- Friction layer of an overload clutch in the thumb joint of a powered hand. Two of them work together, one on each side of the thumb's hub.
- Neighbours on one axis: the thumb's aluminium hub, 22 mm across; a steel cheek of the same diameter; a bush of 7.97 mm through the middle.
- Disc springs press the stack together with 970 N.
- The pair should slip at about 6.5 N m, in either direction, and always against the steel.
- Axial room: 1.2 mm a side.
- Runs dry. Slips only when someone forces the fingers.
- 800 a year.

Torque comes from force, friction and radius. The force is given and the hub limits the outside to 22 mm, so the inside diameter is what I can choose.

A ring down to the bush would have a mean radius of 7.5 mm and slip at 2 × 970 × 0.375 × 7.5 = 5.5 N m. Opened to 15 mm, the ring has a mean radius of 9.25 mm and an area of 203 mm². Its three lugs bear on the steel too: they add 20 mm² at a radius of 5.8 mm, which brings the mean down to 8.9 mm, and the pair slips at 2 × 970 × 0.375 × 8.9 = 6.5 N m. The pressure is 970 / 223 = 4.3 MPa.

Phenolic laminate of a friction grade is assumed to give 0.35 to 0.4 against dry steel, which a test must confirm. It is 1 mm thick and laser cut from sheet.

Three lugs, 2 mm wide, reach in to 8.3 mm diameter and centre the ring on a pin of the bush's size while it is bonded to the aluminium hub. Bonded there, it can slip only on the steel.

CAD program (FreeCAD, mm):

```python
"""Clutch lining."""

import FreeCAD as App
import Part
from FreeCAD import Vector

CLUTCH_D, LINING_BORE, LINING_T, LINING_LUG = 22, 15, 1, 2
CLUTCH_BORE = 8

lining = Part.makeCylinder(CLUTCH_D / 2, LINING_T)
lining = lining.cut(Part.makeCylinder(LINING_BORE / 2, LINING_T))

# three lugs centre it on a pin while it is bonded to the hub
lug = Part.makeBox(
    LINING_BORE / 2,
    LINING_LUG,
    LINING_T,
    Vector(LINING_BORE / 3 - LINING_BORE / 4, -LINING_LUG / 2, 0),
)
lugs = [lug.rotated(Vector(0, 0, 0), Vector(0, 0, 1), angle) for angle in (0, 120, 240)]
lining = lining.multiFuse(lugs)
lining = lining.cut(Part.makeCylinder(CLUTCH_BORE / 2 + 0.15, LINING_T))

result = lining.removeSplitter()
Part.show(result)
```
